- Joins an upright shaft to the twin-beam back of a toy figure; used once at the neck and once, reversed, under the tail.
- Datum: the upright shaft, a cross section 4.76 mm over the tips with 1.8 mm arms. Neighbours on it leave 8.2 mm of height, centred on the connector.
- Two axles of the same section lie across, 8 and 16 mm from the datum, at mid height. They run on into a beam on each side; the beams' inner faces are 8.2 mm apart.
- All three must be gripped, and come out by hand.
- Worst load: a thumb on the figure's head bends this joint by 490 N mm in the upright plane.
- Yearly need: 200,000.

The 490 N mm passes to the beams as a couple on the two cross axles: 490 / 8 = 61 N on each. That is why the piece is a solid little beam, 7.4 mm high and 7.8 mm wide, with a round boss for the upright shaft. It has 0.2 mm to spare at each side.

Each hole has 0.12 mm of play and two ribs that are 0.08 mm tight. Slots run from hole to hole and stop 1 mm short of each other, so those thin walls bend when a shaft goes in. At the free end the slot finishes in a curved head behind a wall of about 0.95 mm, which leaves no sharp corner.

ABS springs well enough at nominal size. The tightest shafts will be stiff to pull, and that needs testing.

The mould parts at mid width, which forms the two cross holes; a slide forms the upright one.

The part in CadQuery (millimetres):

```python
"""Cross connector. A cross hole along y, and two more along z, one and two modules from it."""

import math

import cadquery as cq

MODULE, PLAY = 8, 0.2
BEAM_W = 7.4
BEAM_T = MODULE - PLAY
AXLE_D = 4.76
ARM = 1.8
ROOT_R = 0.4
WALL = 1.3
DRAFT = 0.6
EASE = 0.12
GRIP = 0.08
LAND = 2.4
RIB_W = 1
BRIDGE = 3.5
OPEN = 4.6
HINGE = 2.75                     # a slot that ends at a thin wall, in a curved head
HEAD_W, HEAD_ARC = 0.9, 30       # that head: its width, and degrees to each side


def cross(length):
    """Cutter for the hole of the cross axle, with no ribs or draft."""
    arm = ARM + EASE
    return (
        cq.Workplane("XY").rect(MODULE, arm).extrude(length)
        .union(cq.Workplane("XY").rect(arm, MODULE).extrude(length))
        .edges("|Z")
        .edges(cq.selectors.BoxSelector((-arm, -arm, 0), (arm, arm, length)))
        .fillet(ROOT_R - EASE / 2)
        .intersect(cq.Workplane("XY").circle((AXLE_D + EASE) / 2).extrude(length))
    )


def relief(slot, length):
    """Cutter for a socket's slot, which reaches so far to -x and +x. A curved head leaves a long, even hinge with no corner in it."""
    ends = [reach - HEAD_W / 2 if reach == HINGE else reach for reach in slot]
    cutter = (
        cq.Workplane("XY")
        .moveTo((ends[1] - ends[0]) / 2, 0)
        .rect(sum(ends), ARM + EASE)
        .extrude(length)
        .edges("|Z").fillet(0.5)
    )
    x, y = math.cos(math.radians(HEAD_ARC)), math.sin(math.radians(HEAD_ARC))
    inner, outer = HINGE - HEAD_W, HINGE
    for side, reach in zip((-1, 1), slot):
        if reach == HINGE:
            head = (
                cq.Workplane("XY")
                .moveTo(side * inner * x, -inner * y)
                .threePointArc((side * inner, 0), (side * inner * x, inner * y))
                .tangentArcPoint((side * outer * x, outer * y), relative=False)
                .threePointArc((side * outer, 0), (side * outer * x, -outer * y))
                .tangentArcPoint((side * inner * x, -inner * y), relative=False)
                .close()
                .extrude(length)
            )
            cutter = cutter.union(head)
    return cutter


def socket(depth=None, slot=(HINGE, HINGE)):
    """Cutter for the socket of a cross axle, along z from its floor; with no depth, for a hole that runs through both ways.
    The ribs stand at +-y on a straight land, and the mouth is drafted. slot: its reach to -x and +x."""
    land = LAND if depth else LAND / 2
    cutter = cross(land).union(relief(slot, land))
    cutter = (
        cutter.faces(">Z").wires().toPending()
        .extrude((depth or MODULE) - land, taper=-DRAFT)
    )
    ribs = (
        cq.Workplane("XY").rect(RIB_W, AXLE_D + WALL).extrude(land)
        .cut(cq.Workplane("XY").circle((AXLE_D - GRIP) / 2).extrude(land))
    )
    cutter = cutter.cut(ribs)
    if not depth:
        cutter = cutter.mirror("XY", union=True)
    return cutter


connector = (
    cq.Workplane("XY")
    .moveTo(0, -BEAM_W / 2)
    .lineTo(2 * MODULE, -BEAM_W / 2)
    .threePointArc((2 * MODULE + BEAM_W / 2, 0), (2 * MODULE, BEAM_W / 2))
    .lineTo(0, BEAM_W / 2)
    .close()
    .extrude(BEAM_T / 2, both=True, taper=DRAFT)
)
connector = connector.union(
    cq.Workplane("XZ").circle(BEAM_W / 2).extrude(BEAM_T / 2, both=True)
)
connector = connector.union(
    cq.Workplane("XY").box(OPEN, BEAM_T, MODULE / 2, centered=(False, True, True))    # rim round the slot
)
for x, slot in ((MODULE, (BRIDGE, BRIDGE)), (2 * MODULE, (BRIDGE, HINGE))):
    connector = connector.cut(socket(slot=slot).translate((x, 0, 0)))
connector = connector.cut(
    socket(MODULE, slot=(HINGE, BRIDGE))
    .rotate((0, 0, 0), (1, 0, 0), 90)
    .translate((0, BEAM_T / 2, 0))
)

result = connector
```
